This part houses and stops the right sprung wheel of a robot vacuum. Coordinates are x outward, y forward, z up from the floor under the body's centre. The 62 mm tyre (x 98 to 115, centre y -9, z 31) hangs on an arm (x 116 to 131) that swings down 21° about a 4 mm pin at y 42, z 18, ending at x 133.8. The arm's 3 mm horn, at x 124.5, rises past z 54; it must stop with its front at y 49.5 or its back at y 26. A 9 N spring hooks on at y -22, z 65.4. A switch with 2 mm holes, 6.5 apart, centres on (126, 20.7).

Chassis bosses at (89, -20), (127, -34) and (138.5, 8) end at z 19.5; the pin's bracket seats there at (91.6, 22.3). All take 2.9 mm screws. The floor opening spans x 93.3 to 118.3, y -45.3 to 25.6, and x 112.7 to 134.1, y -27.3 to 28.8. In front of this and, from y 15, inward of it, a screwed-on cover closes the floor; its top is at z 12, and by the carrier's outer wall at up to z 14.1. The ceiling is at z 69. The stop takes 22 N; 50,000 yearly.

Pin, stops, spring and switch must keep their places relative to each other, so one stiff moulding carries them all. PBT with 30 % glass holds its size in damp rooms and takes thread-forming screws.

An arch with 2.5 mm of room over the raised tyre, and 2.2 mm behind it, keeps most of the dirt out of the body. Beside it, a flat roof at z 54 covers the arm. The horn passes through a slot in this roof, 4 mm wide and 23.5 mm long, whose ends are the two stops.

Beside the tyre's outer face the arch has to allow for play: the arm can stray 0.5 mm sideways in the horn's slot and the wheel another 0.2 mm on its axle. Behind a full 2 mm wall, with its foot at x 116, the room would leave only 0.45 mm at the top, 0.25 mm too little, and the tyre could rub. So the outer side of the wheel's room stands 0.7 mm further out, at x 116.7 at its foot. This leaves 1.1 mm beside the top of the tyre, and a wall of 1.2 to 1.4 mm.

On the roof stands a post with an open notch for the spring's hook. The throat leans away from the pull, so the hook drops in by hand and stays. Two pegs place the switch. The pin slides into a 4.1 mm hole in the outer wall.

Three feet, 2.5 mm thick, rest on the chassis bosses, and a skirt reaches down through the floor opening. The front ends are open for the arm and lean 3 degrees, so that the mould's halves close there without wear.

CAD program (CadQuery, mm):

```python
"""Right carrier."""

import math
import cadquery as cq

SIDES = (1, -1)  # right, left
WALL = 2.5
THIN = 2
DRAFT, SHUT_OFF = 0.6, 3  # the second where the halves of a mould close on each other
THIN_COVE = 0.9
LEAD_IN = 0.3  # chamfer at the mouth of a bore
PILOT_L, CLEAR_L, BOSS_L = 2.4, 3.2, 6.4  # for 2.9 screws
BELLY_Z = 10
AXLE_Y = -9
TYRE_D = 62
AXLE_Z = TYRE_D / 2
ARM_X = 116
PIVOT = (42, 18)
PIVOT_D = 4
HORN_X, HORN_Y, HORN_TOP, HORN_STOP_Y = 124.5, 49.5, 68.4, 26
CARRIER_X, CARRIER_Y, CARRIER_Z = (93.6, 118, 133.8), (-45, -27, 25.3, 28.5, 46.5), (14.2, 19.5, 54)
ARCH_END_Y = 18.5
CARRIER_SCREWS = [(89, -20), (127, -34), (138.5, 8)]
BRACKET_X = 91.6
BRACKET_SEATS = ((22.3, CARRIER_Z[1]), (55, 22.5))  # y and z of the bosses under its ears: on the carrier, on the chassis
ARM_SPRING = dict(wire=0.7, outer=6, coils=42, free=39, fitted=63)
ARM_SPRING_Z, ARM_SPRING_Y = 65.4, 42.6
SWITCH_Y = 20.7


def polar(r, angle, centre=(0, 0)):
    return centre[0] + r * math.cos(math.radians(angle)), centre[1] + r * math.sin(math.radians(angle))


def block(x0, x1, y0, y1, z0, z1, draft=DRAFT):
    """A box that has its full size at z0 and narrows toward z1."""
    plane = cq.Plane(((x0 + x1) / 2, (y0 + y1) / 2, z0), (1, 0, 0), (0, 0, z1 - z0))
    return cq.Workplane(plane).rect(x1 - x0, y1 - y0).extrude(abs(z1 - z0), taper=draft)


def slot(workplane, p, q, width):
    """A slot whose ends are centred on p and q."""
    angle = math.degrees(math.atan2(q[1] - p[1], q[0] - p[0]))
    return workplane.center((p[0] + q[0]) / 2, (p[1] + q[1]) / 2).slot2D(math.dist(p, q) + width, width, angle)


def wheel_arch(d, x0, x1):
    return slot(cq.Workplane("YZ", origin=(x0, 0, 0)), (AXLE_Y, AXLE_Z), (AXLE_Y, -30), d).extrude(x1 - x0)


def behind(y):
    """All behind one of the carrier's open ends, which lean back from the parting."""
    return block(0, 200, -100, y, CARRIER_Z[1], 70, SHUT_OFF)


def carrier_room():
    """What the core of the carrier's mould forms."""
    (x0, x1, x2), (y0, y1, y2), roof = CARRIER_X, CARRIER_Y[:3], CARRIER_Z[2]
    wheel = (
        block(x0 + THIN, x1 - THIN + 0.7, y0 + THIN + 0.6, y2 - THIN, BELLY_Z - 1, 70)  # the 0.7 is for the sideways play of arm and wheel
        .intersect(wheel_arch(TYRE_D + 5, x0, x1))
        .edges()
        .filter(lambda e: e.Center().z > BELLY_Z)
        .sort(lambda e: e.Center().z)  # uprights first, the arch's rims last
        .fillet(THIN_COVE)
    )
    left, right, front, back = ARM_X - 3.6, x2 - THIN + 0.3, y1 + THIN, 62
    arm = (
        cq.Workplane(origin=((left + right) / 2, (front + back) / 2, BELLY_Z - 1))
        .placeSketch(cq.Sketch().rect(right - left, back - front).vertices().fillet(1.5))
        .extrude(roof - THIN - BELLY_Z + 1, taper=DRAFT)
        .faces(">Z")
        .edges()
        .fillet(THIN_COVE)
    )
    return wheel.union(arm)


SPRING_POST_Y = ARM_SPRING_Y - ARM_SPRING["fitted"]
SWITCH_X = HORN_X + 1.5
PIVOT_SEAT_D = PIVOT_D + 0.1


def spring_post():
    y1, roof = CARRIER_Y[1], CARRIER_Z[2]
    side = (
        cq.Workplane("YZ", origin=(120, 0, 0))
        .polyline([
            (y1, roof - 1),
            (y1 + 1, HORN_TOP),
            (SPRING_POST_Y, HORN_TOP),
            (SPRING_POST_Y + 0.2, ARM_SPRING_Z - 4),
            (SPRING_POST_Y + 7, roof - 1),
        ])
        .close()
        .extrude(10)
        .edges(cq.selectors.NearestToPointSelector((125, y1 + 1, HORN_TOP)))
        .fillet(1.5)
        .edges(cq.selectors.NearestToPointSelector((125, SPRING_POST_Y, HORN_TOP)))
        .fillet(1)
    )
    return block(HORN_X - 1.5, HORN_X + 1.5, y1 + 0.5, 0, roof, HORN_TOP).intersect(side)


def make_right_carrier():
    (x0, x1, x2), (y0, y1, y2, y3, y4), (nose, split, roof) = CARRIER_X, CARRIER_Y, CARRIER_Z
    bracket_at = (BRACKET_X, BRACKET_SEATS[0][0])

    # from the wheel's arch down to the arm's roof
    step = (
        block(x0, x1, y0 + 0.35, y3, split, 70)
        .union(block(ARM_X - 1, x2, y1, y3, split, roof))
        .edges(cq.selectors.BoxSelector((x1 - 1, y1 - 1, 30), (x1 + 0.5, 2, roof + 1)))
        .fillet(THIN_COVE)
    )

    carrier = (
        block(x0, x1, y0, y2, split, BELLY_Z)
        .union(block(113, x2, y1, y3, split, BELLY_Z))
        .union(step.intersect(wheel_arch(TYRE_D + 9.4, x0 - 1, x1 + 1)).intersect(behind(ARCH_END_Y)))
        .union(block(ARM_X - 1, x2, y1, y4 + 1, split, roof).intersect(behind(y4)))
        .union(block(x2 - THIN - 0.2, x2, y3 - 1, y4, split, nose))
    )
    boss = (
        cq.Workplane(cq.Plane((*bracket_at, split), (1, 0, 0), (0, 0, -1)))
        .circle(BOSS_L / 2)
        .extrude(split - BELLY_Z - THIN - 0.3, taper=DRAFT)
    )
    horn_tab = block(HORN_X - 5.5, HORN_X + 5.5, y4 - 3, HORN_Y + 3, roof - THIN, roof, 0)
    carrier = carrier.union(boss).union(horn_tab)

    # screw ears, coved where their tops meet the walls
    for p, q in zip(CARRIER_SCREWS, [(x0 + 1, -20), (127, y1 + 1), (x2 - 1, 8)]):
        carrier = carrier.union(slot(cq.Workplane(origin=(0, 0, split)), p, q, 7).extrude(WALL, taper=DRAFT))
    ear_top = split + WALL
    carrier = carrier.edges(
        cq.selectors.BoxSelector((x0 - 0.6, y1 - 1, ear_top - 0.1), (x2 + 0.7, 9, ear_top + 0.1))
    ).fillet(THIN_COVE)

    carrier = carrier.cut(carrier_room())
    carrier = carrier.cut(
        cq.Workplane(origin=(0, 0, split)).pushPoints(CARRIER_SCREWS).circle(CLEAR_L / 2).extrude(WALL)
    )
    carrier = (
        carrier.copyWorkplane(cq.Workplane(origin=(0, 0, split)))
        .pushPoints([bracket_at])
        .cskHole(PILOT_L, PILOT_L + 2 * LEAD_IN, 90)
    )
    # its ends stop the arm's horn
    carrier = carrier.cut(block(HORN_X - 2, HORN_X + 2, HORN_STOP_Y, HORN_Y, roof - THIN, roof, 0))
    carrier = carrier.union(
        cq.Workplane(origin=(0, 0, roof))
        .pushPoints([(SWITCH_X + s * 3.25, SWITCH_Y) for s in SIDES])
        .circle(1.98 / 2)
        .extrude(5)
    )

    # a spring's hook drops through the throat, which leans away from the pull
    hook_at = (SPRING_POST_Y - 2.4, ARM_SPRING_Z)
    eye = cq.Workplane("YZ", origin=(120, 0, 0)).center(*hook_at).circle(1.8 / 2).extrude(10)
    throat = slot(cq.Workplane("YZ", origin=(120, 0, 0)), hook_at, polar(6, 115, hook_at), 1.1).extrude(10)
    carrier = carrier.union(spring_post()).cut(eye).cut(throat)

    return (
        carrier.copyWorkplane(cq.Workplane("YZ", origin=(x2, 0, 0)))
        .pushPoints([PIVOT])
        .cskHole(PIVOT_SEAT_D, PIVOT_SEAT_D + 2 * LEAD_IN, 90, depth=x2 - x1)
    )


result = make_right_carrier()
```
